- Shields and holds the camera of a small indoor quadcopter. Datum: centre of the lens rim's front; z forward along the line of sight, y up.
- Lens rim: 10.2 mm across, z = 0 to -2.8. Behind it a neck 8 mm across, then a 9.2 mm square foot from z = -7 to the sensor board's face at -8.4. That board is 13.6 mm wide.
- The camera goes in from behind, without loose parts.
- Fits a cover opening 15.1 mm wide with its top at y = 7.2, open below.
- The cover's cheeks stand at x = ±7.45. Screws 1.4 x 4 mm come through them at y = 1.3, z = -6.2, with heads bearing at x = ±8.35. A ledge at y = 2.95 stops rotation.
- In a wall hit the camera pushes forward with 8 N.
- Must stay out of a very wide picture.
- Yearly need: 20,000.

The camera must snap in, so I want a shell that springs: ABS, injection moulded and pulled along the line of sight, 0.95 mm thick.

A collar bored 10.14 mm grips the 10.2 mm rim. A 0.5 mm slit at the chin lets it open. The front face lies 0.7 mm behind the rim, so nothing enters the picture.

Two lugs do the holding. They stand 9.4 mm apart, which flanks the square foot with 0.1 mm a side and hooks up to 0.4 mm behind the rim. Slanted ends lead the camera in. Their back faces stop 0.05 mm short of the sensor board, which bears on them in a crash: 8 N on about 10 mm² is under 1 MPa.

The same lugs take the cheek screws in 1.1 mm pilots, formed by two side pins, with 2.7 mm of thread. Their upper faces lie at y = 2.9, against the ledge.

CAD program (CadQuery, mm):

```python
"""Nose."""

import math
import cadquery as cq

CHEEK_X = 7.45
LENS_D = 10.2
HOLDER_W = 9.2
SENSOR_Z = -8.4
NOSE_ROWS = [(-0.7, 6.6, -6.3, 5.9, 2.9), (-1.1, 7, -6.7, 6.4, 3.1), (-1.8, 7.25, -6.9, 6.8, 3.3), (-3, 7.35, -7, 7, 3.4)]
NOSE_BACK = -6.2
NOSE_WALL = 0.95
COLLAR_Z = -2.4
CHIN_SLIT = 0.5
COLLAR_GRIP = 0.06            # the slit collar springs on the lens rim
PIVOT_UP, LUG_W, LUG_PLAY, LUG_FRONT, LUG_BARB_Z, LUG_LEAD, LUG_PILOT = 1.3, 3.2, 0.05, -4.9, -3, 0.5, 1.1
LUG_IN, LUG_OUT, LUG_BACK = HOLDER_W / 2 + 2 * LUG_PLAY, CHEEK_X - LUG_PLAY, SENSOR_Z + LUG_PLAY


def arch(z, half, low, top, power, lean=0.03):
    """An arch on a straight base; power 2 is half an ellipse, 6 nearly square. Its sides lean in toward the top, as the cover's opening does."""
    turns = [k * math.pi / 400 for k in range(401)]
    rise = [math.sin(t) ** (2 / power) if 0 < k < 400 else 0 for k, t in enumerate(turns)]
    high = top - low
    fine = [cq.Vector((half - lean * high * r) * math.copysign(abs(math.cos(t)) ** (2 / power), math.cos(t)), low + high * r) for t, r in zip(turns, rise)]
    run = [0]
    for a, b in zip(fine, fine[1:]):
        run.append(run[-1] + (b - a).Length)
    steps = 16
    spots = [(sum(r <= s for r in run) - 1, s) for s in (run[-1] * k / steps for k in range(1, steps))]
    points = [fine[0], *(fine[i] + (fine[i + 1] - fine[i]) * ((s - run[i]) / (run[i + 1] - run[i])) for i, s in spots), fine[-1]]
    ways = [cq.Vector(-lean, way).normalized() * (run[-1] / steps) for way in (1, -1)]
    return (
        cq.Workplane("XY", origin=(0, 0, z))
        .spline(points, tangents=ways, parameters=list(range(steps + 1)), scale=False)
        .close()
        .val()
    )


def nose_skin():
    _, half, low, top, power = NOSE_ROWS[-1]
    rows = [*NOSE_ROWS, (NOSE_BACK + 1.6, half + 0.03, low - 0.03, top + 0.03, power), (NOSE_BACK, half + 0.06, low - 0.06, top + 0.06, power)]
    return cq.Workplane(obj=cq.Solid.makeLoft([arch(*row) for row in rows]))


def make_nose():
    """The shield round the lens: a collar, slit at the chin so that it springs open for the lens, and two lugs that hold the camera."""
    _, half, low, top, power = NOSE_ROWS[-1]
    lug = (
        cq.Workplane("XZ", origin=(0, PIVOT_UP, 0))
        .polyline([(LUG_IN, COLLAR_Z), (LUG_IN, LUG_BACK + 1.3 * LUG_LEAD), (LUG_IN + LUG_LEAD, LUG_BACK), (LUG_OUT, LUG_BACK), (LUG_OUT, LUG_FRONT),
                   (half - NOSE_WALL - 0.2, LUG_FRONT + 0.6), (half - NOSE_WALL - 0.2, COLLAR_Z)])
        .close()
        .extrude(LUG_W / 2, both=True)
    )
    hollow = cq.Solid.makeLoft([
        arch(z, half - wall, low + wall, top - wall, power)
        for z, wall in ((NOSE_BACK, NOSE_WALL - 0.06), (COLLAR_Z, NOSE_WALL + 0.02))
    ])
    lens = cq.Workplane("XY", origin=(0, 0, LUG_BARB_Z)).circle((LENS_D - COLLAR_GRIP) / 2).extrude(-LUG_BARB_Z)
    # on the axis of the cheek screws, in the camera's frame
    pilot = cq.Workplane("YZ", origin=(-LUG_OUT, PIVOT_UP, NOSE_BACK)).circle(LUG_PILOT / 2).extrude(2 * LUG_OUT)
    slit = cq.Workplane("XY").box(CHIN_SLIT, 4, -NOSE_BACK).translate((0, -LENS_D / 2 - 1, NOSE_BACK / 2))
    return (
        nose_skin()
        .cut(cq.Workplane(obj=hollow))
        .union(lug)
        .union(lug.mirror("YZ"))
        .cut(lens)
        .cut(pilot)
        .cut(slit)
    )


result = make_nose()
```
